This bracket closes the blade end of a small fan motor, carries the front bearing and hangs that end in a rubber grommet. Heights are from mid-stack, along the shaft.

- Core: face at 5; 5.6 mm holes 24 mm either side of the shaft, for location and for two 3.5 mm screws with 6.6 mm heads, driven from this side.
- Rotor: 25 mm diameter, magnet end at 6.
- Bush: ball of 4.5 mm radius centred at 14, free to tilt. Round it a felt ring, 17.2 mm outside, from 12 to 16; below that a 0.15 mm spring and a 1.5 mm cap, both 19 mm across, to be shut in for good.
- Shaft: 3.17 mm, passes right through.
- Grommet: hexagon 8 mm across flats, 9 long, starting at 20.5.
- Cover: on one side only, from 14.5 mm off the line through the two screw holes, and cut back there to a 21 mm radius round the shaft.

It carries half of 285 g, in frost at -30 °C, beside live parts with no earth. 500,000 a year.

With live parts near and no earth, the bracket should insulate: PBT-GF30 V0, moulded along the shaft. Walls are mostly 1.5 mm.

A stepped cup, 19.5 mm in radius at its rim, clears rotor and cover. On its crown stands the 8 mm hexagon, bored about 5 mm for the shaft, which leaves 1.5 mm of wall at the flats.

Inside, a spherical seat of 4.5 mm radius takes the bush. The felt lies in a 17.6 mm well, and spring and cap in a 19.2 mm collar below it. The collar is moulded straight, so the core pulls out, then turned over hot into a 0.8 mm lip; glass-filled PBT is too stiff for a snap bead.

Two ribbed ears meet the core. Hollow pegs, 5.4 mm across and 2 long, centre the bracket within 0.1 mm, and the screws pass through them in 3.8 mm holes. The heads sit in 7.2 mm counterbores on 2 mm of plastic.

The part in CadQuery (millimetres):

```python
"""Front bracket."""

from math import cos, radians, sin, sqrt, tan
import cadquery as cq

DRAFT, WALL, ROOT_R = 0.5, 1.5, 0.5
SHEET, SHEETS = 0.5, 20  # the press gauges the strip and counts sheets, which holds a stack to +-0.25
FACE = SHEET * SHEETS / 2
SCREW_Y = 24
BUSH_Z = 14
BALL_R = 4.5
BUSH_L = 6.4
WICK_T = 4
WELL_D = 17.6
WELL_OUT = 21.2
SEAT_D = 10.4
WELL_Z = BUSH_Z - WICK_T / 2
SPRING_T = 0.15
CAP_T = 1.5
CAP_Z = WELL_Z - SPRING_T - CAP_T
COLLAR_D, COLLAR_PROUD, LIP_T = 19.2, 1.5, 0.8  # spring and cap lie in the oil well's collar, whose end is staked over them
RIM_Z, RIM_R, SHOULDER_Z, CROWN_Z, CROWN_R, CROWN_EDGE = 8, 19.5, 15, 20.5, 17.5, 1
SLOPE_H = 1.2  # the shoulder rises to the crown
NOSE_AF, NOSE_H, NOSE_HOLE, NOSE_FOOT = 8, 9, 5, 0.8  # for the mounting grommets
EAR_W, EAR_R, EAR_Z, RIB, RIB_Z, TOE_Z = 10.6, 29.5, 10, 1, 19, 10.3
FLOOR_Z = RIM_Z
SEAT_Z, COUNTERBORE = 7, 7.2  # under the screw's head
PEG_D, PEG_L, SCREW_CLEAR = 5.4, 2, 3.8  # hollow pegs centre the brackets on the core
SCREWS = [(0, -SCREW_Y), (0, SCREW_Y)]


def lean(height):
    """How far a drafted wall leans over that height."""
    return height * tan(radians(DRAFT))


def ball(height):
    """The bush's radius at that height from its middle."""
    return sqrt(BALL_R**2 - height**2)


def cup_room(staked=False):
    """The hollow of a bracket, round its oil well and the bush's spherical seat."""
    roof, skirt, crown = CROWN_Z - WALL, RIM_R - WALL, CROWN_R - WALL
    seat_z, well, collar, deep = WELL_Z + WICK_T, WELL_OUT / 2, COLLAR_D / 2, lean(roof - CAP_Z)
    lip, pole = (ball(seat_z - BUSH_Z), seat_z), (ball(BUSH_L / 2 + 0.2), BUSH_Z + BUSH_L / 2 + 0.2)
    middle = (lip[1] + pole[1]) / 2
    if staked:
        end = [(well, CAP_Z - LIP_T), (WELL_D / 2, CAP_Z - LIP_T), (WELL_D / 2, CAP_Z)]
    else:
        end = [(well - deep / 2, CAP_Z - COLLAR_PROUD), (collar + deep, CAP_Z - COLLAR_PROUD)]
    return (
        cq.Workplane("XZ")
        .moveTo(*lip)
        .threePointArc((ball(middle - BUSH_Z), middle), pole)
        .polyline(
            [(NOSE_HOLE / 2 - lean(NOSE_H + 3), roof - 1), (0, roof - 1), (0, 0), (skirt + lean(RIM_Z), 0),
             (skirt - lean(SHOULDER_Z - RIM_Z), SHOULDER_Z - 0.9), (crown, SHOULDER_Z + SLOPE_H - 0.9), (crown - deep, roof),
             (well + 2 * deep, roof), (well, CAP_Z), *end, (collar + deep / 2, CAP_Z), (collar, WELL_Z), (WELL_D / 2, WELL_Z),
             (WELL_D / 2 - deep, roof), (SEAT_D / 2 + deep, roof), (SEAT_D / 2, seat_z)],
            includeCurrent=True,
        )
        .close()
        .revolve(360, (0, 0, 0), (0, 1, 0))
        .edges(">Z")
        .fillet(ROOT_R)
    )


def hexagon(flat, z):
    """The nose's outline at that height, with rounded corners."""
    corner = flat / cos(radians(30))
    wire = cq.Wire.makePolygon(
        [cq.Vector(corner * cos(radians(a)), corner * sin(radians(a)), z) for a in range(30, 390, 60)], close=True
    )
    return wire.fillet2D(0.5, wire.Vertices())


def bracket(ear_z, toe_z, staked):
    """The stepped cup, the hexagonal nose, two ribbed ears and their pegs."""
    nose = NOSE_AF / 2
    # the ribs fall from the crown to the end wall
    slope = (
        cq.Workplane("YZ")
        .polyline([(CROWN_R - 1, RIB_Z), (EAR_R - 2.2, toe_z), (EAR_R - 2, ear_z), (EAR_R, ear_z), (EAR_R, RIB_Z)])
        .close()
        .extrude(EAR_W, both=True)
    )
    pocket = (
        cq.Workplane("XY", origin=(0, 0, FLOOR_Z))
        .rect(EAR_W - 2 * RIB, 2 * EAR_R)
        .workplane(offset=CROWN_Z)
        .rect(EAR_W - 2 * RIB + 2 * lean(CROWN_Z), 2 * EAR_R)
        .loft(ruled=True)
        .intersect(
            cq.Workplane(obj=cq.Solid.makeCone(
                EAR_R - WALL, EAR_R - WALL + lean(CROWN_Z), CROWN_Z, cq.Vector(0, 0, FLOOR_Z)
            ))
        )
    )
    ear = (
        cq.Workplane("XY", origin=(0, 0, FACE))
        .center(0, CROWN_R - 2 + EAR_R / 2)
        .rect(EAR_W, EAR_R)
        .extrude(RIB_Z - FACE, taper=DRAFT)
        .intersect(
            cq.Workplane(obj=cq.Solid.makeCone(
                EAR_R, EAR_R - lean(RIB_Z - FACE), RIB_Z - FACE, cq.Vector(0, 0, FACE)
            ))
        )
        .cut(slope)
        .cut(pocket)
    )
    cup = (
        cq.Workplane("XZ")
        .polyline([(0, RIM_Z), (RIM_R, RIM_Z), (RIM_R - lean(SHOULDER_Z - RIM_Z), SHOULDER_Z),
                   (CROWN_R + lean(CROWN_Z - SHOULDER_Z), SHOULDER_Z + SLOPE_H), (CROWN_R, CROWN_Z), (0, CROWN_Z)])
        .close()
        .revolve(360, (0, 0, 0), (0, 1, 0))
        .edges("%CIRCLE")
        .filter(lambda e: any(abs(e.Center().z - z) < 0.01 for z in (SHOULDER_Z, CROWN_Z)))
        .fillet(CROWN_EDGE)
    )
    hexagons = [
        hexagon(flat, CROWN_Z + height)
        for height, flat in ((0, nose + NOSE_FOOT), (NOSE_FOOT, nose + lean(NOSE_H)), (NOSE_H - 0.3, nose), (NOSE_H, nose - 0.3))
    ]
    pegs = cq.Workplane("XY", origin=(0, 0, FACE)).pushPoints(SCREWS).circle(PEG_D / 2).extrude(-PEG_L)
    return (
        cup.union(ear)
        .union(ear.rotate((0, 0, 0), (0, 0, 1), 180))
        .union(cq.Workplane(obj=cq.Solid.makeLoft(hexagons, True)))
        .cut(cup_room(staked))
        .union(pegs)
    )


staked = True

nose_hole = cq.Workplane(obj=cq.Solid.makeCone(
    NOSE_HOLE / 2 - lean(NOSE_H + 3), NOSE_HOLE / 2, NOSE_H + WALL + 1, cq.Vector(0, 0, CROWN_Z - WALL - 1)
))

# flat, bevelled back of each screw pocket
back = (
    cq.Workplane("YZ")
    .polyline([(RIM_R - 1, RIM_Z), (RIM_R + 0.6, RIM_Z), (RIM_R + 0.5, SHOULDER_Z - 0.2), (CROWN_R - 0.9, SHOULDER_Z + 2.2),
               (CROWN_R - 0.9, SHOULDER_Z + SLOPE_H - 0.5), (RIM_R - 1, SHOULDER_Z - 0.5)])
    .close()
    .extrude((EAR_W - RIB) / 2, both=True)
)

result = (
    bracket(EAR_Z, TOE_Z, staked)
    .cut(nose_hole)
    .union(back)
    .union(back.mirror("XZ"))
    .copyWorkplane(cq.Workplane("XY", origin=(0, 0, FLOOR_Z)))
    .pushPoints(SCREWS)
    .cboreHole(SCREW_CLEAR, COUNTERBORE, FLOOR_Z - SEAT_Z, FLOOR_Z)
)
```
